A spring balancer holds up the shoulder of a palletizing arm, and this part carries the springs' pull from the piston to an eye on the arm: 13 kN with the arm upright, 34 kN at full lean, over a 232 mm stroke, many times an hour. From the piston's front face as datum, the eye's end face lies 505 mm forward and has an M24 × 3 thread from 9 to 40 mm deep, behind a plain mouth of Ø25 mm; the piston's hub reaches 32 mm back with a Ø24.2 mm bore, behind which there is room for a 24 mm high nut. Between them the part slides through two bronze bushes of 55 mm bore, 185 mm apart on centres, and a wiper, in a dusty hall; the maker needs 1,000 a year.

Repeated tension meets its smallest section in the threads. An M24 × 3 thread has 353 mm² of stress area, so 34 kN gives 96 MPa, a modest stress for 42CrMo4. The swing between 13 and 34 kN is 30 MPa either way of the mean, even without preload; the handbook limit for an M24 thread is about 44.

The body is turned, ground, hard-chromed and finished to 54.9 mm over the chrome, so that it slides in the 55 mm bushes and resists dust under the wiper. It is 505 mm long between two square shoulders, which seat against piston and eye and set their distance.

At the piston a 58 mm spigot passes the 32 mm hub and the 24 mm nut, with 2 mm to spare. At the eye the spigot is 36 mm long. Its first 5 mm stay plain and stand in the eye's unthreaded mouth, and 27 mm of thread engages. Chamfers of 1.5 mm help it through the bushes and the wiper.

The part in build123d (millimetres):

```python
"""Pull rod."""

import math
from typing import NamedTuple
from build123d import *

PITCH = {3: 0.5, 4: 0.7, 5: 0.8, 6: 1, 8: 1.25, 10: 1.5, 12: 1.75, 16: 2, 20: 2.5, 24: 3}
DRILL_POINT, LEAD_IN = 140, 0.8
WIDE_PLAY = 0.1
ZERO_PIN, NOTCH_DEPTH = 8, 4  # a notch's width and depth; this part has none


def flipped(at): return Plane(at.origin, at.x_dir, -at.z_dir)


def polar(r, angle, about=(0, 0)): return (about[0] + r * math.cos(math.radians(angle)), about[1] + r * math.sin(math.radians(angle)))


def corners(w, h, *r): return tuple((i * w / 2, j * h / 2, *r) for i, j in ((1, -1), (1, 1), (-1, 1), (-1, -1)))


def panel(w, h, r): return corners(w - 2 * r, h - 2 * r, r)


class Holes(NamedTuple):
    """Like holes that go down from a plane: drilled, tapped or reamed, under a counterbore that rises by sink."""
    at: Plane
    points: tuple
    d: float
    depth: float
    kind: str = "drill"
    sink: float = 0
    sink_d: float = 0
    fine: float = 0

    @property
    def pitch(self): return self.fine or PITCH[self.d]
    @property
    def pilot(self): return round(self.d - self.pitch, 2) if self.kind == "tap" else self.d - 0.3 if self.kind == "ream" else self.d
    @property
    def pilot_depth(self): return self.depth + (2 * self.pitch if self.kind == "tap" else 1.5 if self.kind == "ream" else 0)
    def on(self, at): return self._replace(at=at)
    def within(self, place): return self.on(Plane(place.location.inverse() * self.at.location))
    def seats(self, lift=0): return [self.at.location * Pos(u, v, lift) for u, v in self.points]


class Turned(NamedTuple):
    """A stepped round piece along z: from start, each step is (diameter, z at its end). Its edges are chamfered."""
    start: float
    outside: tuple
    inside: tuple = ()
    edge: float = 0.6
    sharp: float = 0  # the diameter that teeth are cut in keeps its edges

    @property
    def end(self): return self.outside[-1][1]

    def side(self, way):
        """(r, z) from start to end, outside (way 1) or inside (way -1)."""
        steps, z0, out = self.outside if way > 0 else self.inside, self.start, []
        for k, (d, z1) in enumerate(steps):
            drilled = way < 0 and d < 20
            drops = [way * (d - steps[n][0]) / 2 * (not drilled) if 0 <= n < len(steps) else 99 for n in (k - 1, k + 1)]
            a, b = (max(min(self.edge, drop / 2), 0) * (d != self.sharp) for drop in drops)
            out += [(d / 2 - way * a, z0)] * (a > 0) + [(d / 2, z0 + a), (d / 2, z1 - b)] + [(d / 2 - way * b, z1)] * (b > 0)
            z0 = z1
        return out or [(0, self.start), (0, self.end)]


class Seat(NamedTuple):
    """A machined bore that goes down from a plane, with a lead-in chamfer."""
    at: Plane
    d: float
    depth: float
    lead: float = LEAD_IN


class Notch(NamedTuple):
    """A slot, sunk below a plane along its y."""
    at: Plane
    long: float


ROD_D, ROD_LENGTH = 55, 505
ROD = Turned(-58, ((24, 0), (ROD_D - WIDE_PLAY, ROD_LENGTH), (24, ROD_LENGTH + 36)), (), 1.5)


def tangents(circles, grow=0):
    """A taut band round circles (u, v, r), anticlockwise; r < 0 lies outside it. For each: centre, radius, and the angles at which the band meets and leaves it."""
    if sum(a[0] * b[1] - b[0] * a[1] for a, b in zip(circles, (*circles[1:], circles[0]))) < -1e-6:
        circles = circles[::-1]
    leaves = [math.degrees(math.atan2(b[1] - a[1], b[0] - a[0]) - math.acos((a[2] - b[2]) / math.dist(a[:2], b[:2]))) for a, b in zip(circles, (*circles[1:], circles[0]))]
    return [(c[:2], c[2] + grow, leaves[k - 1], leaves[k - 1] + (leaves[k] - leaves[k - 1]) % (360 if c[2] > 0 else -360)) for k, c in enumerate(circles)]


def outline(circles, grow=0):
    """The face inside that band."""
    if len(circles) == 1:
        return Face(Wire.make_circle(circles[0][2] + grow, Plane(circles[0][:2])))
    arcs = [Edge.make_three_point_arc(*(polar(r, angle, centre) for angle in (a, (a + b) / 2, b))) for centre, r, a, b in tangents(circles, grow)]
    return Face(Wire([edge for a, b in zip(arcs, arcs[1:] + arcs[:1]) for edge in (a, Edge.make_line(a @ 1, b @ 0))]))


def pad(at, circles, height, draft=0, edge=0, grow=0):
    """An outline raised from a plane (sunk, if height is negative), with draft and a rounded far edge."""
    if height < 0:
        at, circles = flipped(at), tuple((u, -v, r) for u, v, r in circles)
    with BuildPart() as part:
        extrude(outline(circles, grow), abs(height), dir=(0, 0, 1))
        if draft:
            walls = part.faces().filter_by(lambda f: abs(f.normal_at().Z) < 0.5)
            add(part.solid().draft(walls, Plane.XY, draft), mode=Mode.REPLACE)
        if edge:
            fillet(part.faces().sort_by(Axis.Z)[-1].edges(), edge)
    return at.location * part.solid()


def spun(at, points, rounds=()):
    """The polygon (r, z) revolved about the plane's normal; rounds: (corner's number, radius)."""
    with BuildPart() as part:
        with BuildSketch(Plane.XZ) as profile:
            Polygon(*points, align=None)
            for k, r in rounds:
                fillet(profile.vertices().sort_by_distance((*points[k], 0))[0], r)
        revolve(axis=Axis.Z)
    return at.location * part.solid()


def cutters(feature):
    """What the tools take out for a seat, a notch or a set of holes."""
    if isinstance(feature, Notch):
        return [pad(feature.at.offset(1), panel(ZERO_PIN, feature.long, 3), -NOTCH_DEPTH - 1)]
    r = feature.d / 2
    if isinstance(feature, Seat):
        mouth = [(r, -feature.lead), (r + feature.lead, 0), (r + feature.lead, 0.2)] if feature.lead else [(r, 0.2)]
        return [spun(feature.at, [(0, -feature.depth), (r, -feature.depth), *mouth, (0, 0.2)])]
    core, deep = feature.pilot / 2, feature.pilot_depth
    points = [(0, -deep - core / math.tan(math.radians(DRILL_POINT / 2))), (core, -deep)]
    points += [(core, -feature.depth), (r, -feature.depth)] * (feature.kind != "drill")
    points += [(r, 0), (feature.sink_d / 2, 0), (feature.sink_d / 2, feature.sink), (0, feature.sink)] if feature.sink else [(r, 0.2), (0, 0.2)]
    tool = spun(Plane.XY, points)
    return [seat * tool for seat in feature.seats()]


def machine(*features):
    """Cuts seats, notches and holes into the piece that is being built."""
    for kind in (Seat, Notch, Holes):
        if tools := [tool for feature in features if isinstance(feature, kind) for tool in cutters(feature)]:
            add(tools, mode=Mode.SUBTRACT)


def lathe_piece(shape, *holes):
    with BuildPart() as part:
        with BuildSketch(Plane.XZ):
            Polygon(*shape.side(1), *shape.side(-1)[::-1], align=None)
        revolve(axis=Axis.Z)
        machine(*holes)
    return part.part


result = lathe_piece(ROD)
```
